This plate closes the underside of a glasshouse robot's steel frame, between its two side plates. Datum: the plate's centre and underside; x across, y along.

- Side plates: inner faces at x = ±190.
- Three 8 mm cross sills stand on it, at y = -501, -200 and 501; nothing may project beyond ±505.
- Two drive motors lie across the robot at y = 0, axis 45 above the underside. They reach in to x = ±60 and are up to 87 in diameter. Each drops 14 and rises 17 as its wheel follows the ground.
- Four axle bearings sit on the side plates' inner faces at y = ±400, axis 40 up. Each is 130 long and 68 high, and shifts 3 either way for adjustment. Their seats must stay free of weld.
- Water must not collect in any bay between the sills.
- 100 a year.

The plate has to close the frame and keep clear of six moving or adjustable things. Laser-cut S235 suits this: it welds to the side plates and sills, and every opening comes in one cut. It measures 380 x 1,010 x 5 mm and fills the space between the side plates.

At y = 0 each edge has an opening 80 wide and 140 deep. A motor 87 in diameter, dropped by 14, is 70 wide at the plate's top face, so about 5 mm stays free on each side. The opening ends at x = 50, 10 mm past the motor's end.

At each bearing the edge steps back 12 mm over a length of 150. The bearing needs 136 with its adjustment. Plate and weld both stop there, so no bead can tilt the housing.

Three 12 mm drains on the centre line, at y = -350, 0 and 350, serve both bays between the sills.

CAD program (CadQuery, mm):

```python
"""Floor plate."""

import cadquery as cq

FLOOR_T = 5
BAY = 190  # half the room between the side plates
SHELF_START = 505
AXLE_Y = 400
BEARING_RELIEF = (12, 150)  # the floor and its weld stop short of each bearing's seat


def pad(w, h, r):
    """A rectangle of w by h, with corners of r."""
    return cq.Sketch().rect(w, h).vertices().fillet(r)


plate = (
    cq.Workplane("XY")
    .box(2 * BAY, 2 * SHELF_START, FLOOR_T, centered=(True, True, False))
    # drains
    .pushPoints([(0, y) for y in (-350, 0, 350)])
    .circle(12 / 2)
    .cutBlind(FLOOR_T)
    # the drive motors dip in here
    .pushPoints([(-200, 0), (200, 0)])
    .placeSketch(pad(300, 80, 10))
    .cutBlind(FLOOR_T)
    .pushPoints([(sx * BAY, sy * AXLE_Y) for sx in (-1, 1) for sy in (-1, 1)])
    .placeSketch(pad(2 * BEARING_RELIEF[0], BEARING_RELIEF[1], 5))
    .cutBlind(FLOOR_T)
)

result = plate
```
